Datum: the centre of the gearbox's front face; the axis is level.

- Holds a 0.89 kg gear motor and is the sculpture's bold, dark body.
- Gear motor: 42 mm across for 50 mm, then 45; 123 long with its terminals. Its face has a 25 × 2 mm pilot and four M4 holes on a 35 mm circle, at 45° to upright.
- In front, a coupling 24 mm across starts 7 mm from the datum.
- It stands on flat shims 52 mm below the axis, under two straps 42 mm wide, centred 87.5 and 174.5 mm behind the datum. With their rubber they leave an 80 mm circle. An M5 screw through the front strap's top must lock the housing.
- A cap with a 73.6 mm spigot closes the rear at 195 mm, with two 2.9 mm screws 33 mm either side of the axis.
- Torque 1.1 N m; briefly 180 N across the shaft in a jam. The motor needs air, and two leads come out.
- One needed.

One piece with this much inner shape and no mould points to nylon powder printing, in PA12, painted gloss black.

The barrel fills the straps' 80 mm circle with a 3 mm wall. The nose tapers to a 5 mm end wall that takes the gearbox's screws. With the 7 mm in front, that leaves 2 mm to the coupling. Each screw carries 1.1 / (4 × 0.0175) = 16 N. A bore of 42.4 mm backs the screws up over 17 mm; the nose is still to be tested in a jam.

Under each strap a saddle stands on two rails 10 mm wide. Rails sit steadily on the shim where a round barrel would rock. A boss at the top takes a heat-set M5 insert for the locking screw.

Two inner bosses take the cap's screws. Three slots of 3 × 16 mm let air in behind the motor, and a slanting 5 mm hole at the shoulder lets the leads out. Twelve flutes and six recesses shape the nose.

The part in CadQuery (millimetres):

```python
"""Motor housing. The origin is on the axis at the shoulder, 57 mm behind the gearbox's front face; +Z points to the coupling, +Y up."""

import math
import cadquery as cq

BEAM_W = 45
AXIS_Z = 104
MOTOR_Y, MOTOR_D, MOTOR_L, NOSE_L = 178, 80, 142, 62  # the housing: shoulder, barrel and fluted nose
HOUSING_WALL, NOSE_WALL, PRINT_PLAY = 3, 5, 0.4
COLLAR_D, COLLAR_END_D, COLLAR_L, NOSE_D, NOSE_END_D, SEAM_W, FLUTES, RECESSES = 72, 64, 38, 60, 46, 4, 12, 6
VENT, VENT_AT, VENT_ANGLES = (3, 16), 72, (124, 135, 146)
MOTOR_CAP_T, MOTOR_CAP_SPIGOT, CAP_SCREW_R, CAP_PILOT, BOSS_L = 4, 3, 33, 2.4, 12
SADDLE_W, SADDLE_RAIL = 60, 10  # the housing stands on two rails under each strap
LEAD_HOLE, LEAD_ANGLE = 5, 225
GEAR_D = 42
GEAR_PILOT_D = 25
GEAR_PCD = 35
GEAR_SEAT_L = 17
GEAR_FACE = NOSE_L - NOSE_WALL
GEAR_SCREWS = (45, 135, 225, 315)
STRAP_W = 42
INSERT_D = 6
INSERT_L = 8
SEAT_TOP = 51
SHIM_T = 1  # picked at assembly, from 0 to 2 in steps of 0.1, to bring the gearbox level with the crank
SHIM_TOP = SEAT_TOP + SHIM_T
PEDESTAL_Y = 252
STRAP_Y = [PEDESTAL_Y + side * (BEAM_W + STRAP_W) / 2 for side in (-1, 1)]
LEAD_IN = 0.5
M4_CLEAR = 4.5


def polar(radius, angle):
    return radius * math.cos(math.radians(angle)), radius * math.sin(math.radians(angle))


def turned(*corners):
    """A solid of revolution about Z through (radius, z) corners."""
    return cq.Workplane("XZ").polyline(corners).close().revolve(360, (0, 0, 0), (0, 1, 0))


BARREL_L, BARREL_BORE = MOTOR_L - MOTOR_CAP_T, MOTOR_D - 2 * HOUSING_WALL
STRAPS_ALONG = [MOTOR_Y - y for y in STRAP_Y]
INSERT_AT = (0, MOTOR_D / 2 - 0.2, STRAPS_ALONG[0])
LEAD_WAY_OUT = cq.Plane(origin=(BARREL_BORE / 2 + 1, 0, -HOUSING_WALL), xDir=(0, 1, 0), normal=(1, 0, 1))  # before its turn to LEAD_ANGLE

r, collar, nose, seam = MOTOR_D / 2, COLLAR_D / 2, NOSE_D / 2, COLLAR_L + SEAM_W
seat, pilot, sole = (GEAR_D + PRINT_PLAY) / 2, (GEAR_PILOT_D + PRINT_PLAY) / 2, SHIM_TOP - AXIS_Z

# Barrel, collar, seam and nose
housing = turned((0, -BARREL_L), (r, -BARREL_L), (r, -1), (r - 1, 0), (collar, 0), (collar, 4), (collar - 1, 5), (COLLAR_END_D / 2, COLLAR_L), (nose - 1, COLLAR_L + 1),
                 (nose - 1, seam - 1), (nose, seam), (nose - 2, seam + 6), (NOSE_END_D / 2, NOSE_L), (0, NOSE_L))

# saddles
saddles = cq.Workplane("XY").pushPoints([(0, sole, z) for z in STRAPS_ALONG])
housing = housing.union(saddles.box(SADDLE_W, -sole, STRAP_W - 2, centered=(True, False, True)))
housing = housing.cut(saddles.box(SADDLE_W - 2 * SADDLE_RAIL, -sole - r - 1, STRAP_W, centered=(True, False, True), combine=False))

# The room inside ends in the gearbox's seat and the hole for its pilot
housing = housing.cut(
    turned((0, -BARREL_L), (BARREL_BORE / 2 + LEAD_IN, -BARREL_L), (BARREL_BORE / 2, LEAD_IN - BARREL_L), (BARREL_BORE / 2, -HOUSING_WALL - 1), (nose, 0), (nose - 4, COLLAR_L - 4),
           (seat, GEAR_FACE - GEAR_SEAT_L), (seat, GEAR_FACE), (pilot, GEAR_FACE), (pilot, NOSE_L), (0, NOSE_L)))
housing = housing.cut(
    cq.Workplane("XY", origin=(0, 0, GEAR_FACE))
    .pushPoints([polar(GEAR_PCD / 2, angle) for angle in GEAR_SCREWS])
    .circle(M4_CLEAR / 2)
    .extrude(NOSE_WALL)
)

# bosses for the cap
bosses = cq.Workplane("XY", origin=(0, 0, MOTOR_CAP_SPIGOT + PRINT_PLAY - BARREL_L)).pushPoints([(CAP_SCREW_R, 0), (-CAP_SCREW_R, 0)])
housing = housing.union(bosses.circle(BARREL_BORE / 2 + 1 - CAP_SCREW_R).extrude(BOSS_L))
housing = housing.cut(bosses.circle(CAP_PILOT / 2).extrude(BOSS_L, combine=False))

# boss for the crown screw's insert
crown = cq.Workplane("XZ", origin=INSERT_AT)
housing = housing.union(crown.workplane(offset=1).circle(INSERT_D + 0.5).extrude(INSERT_L, combine=False))
housing = housing.cut(crown.circle(INSERT_D / 2).extrude(INSERT_L + 2, combine=False, both=True))

lead_hole = cq.Workplane(LEAD_WAY_OUT).circle(LEAD_HOLE / 2).extrude(2 * HOUSING_WALL, both=True)
housing = housing.cut(lead_hole.rotate((0, 0, 0), (0, 0, 1), LEAD_ANGLE))

vent = cq.Workplane("XY").box(3 * HOUSING_WALL, *VENT).translate((r, 0, -VENT_AT))
for angle in VENT_ANGLES:
    housing = housing.cut(vent.rotate((0, 0, 0), (0, 0, 1), angle))

flute = cq.Workplane("XY").cylinder(26, 3.5).rotate((0, 0, 0), (0, 1, 0), -5).translate((collar - 0.4, 0, 21))
for i in range(FLUTES):
    housing = housing.cut(flute.rotate((0, 0, 0), (0, 0, 1), 15 + i * 360 / FLUTES))

recess = cq.Workplane("XY").box(6, 9, 8).rotate((0, 0, 0), (0, 1, 0), -19).translate((nose - 1, 0, 52))
for i in range(RECESSES):
    housing = housing.cut(recess.rotate((0, 0, 0), (0, 0, 1), i * 360 / RECESSES))

result = housing
```
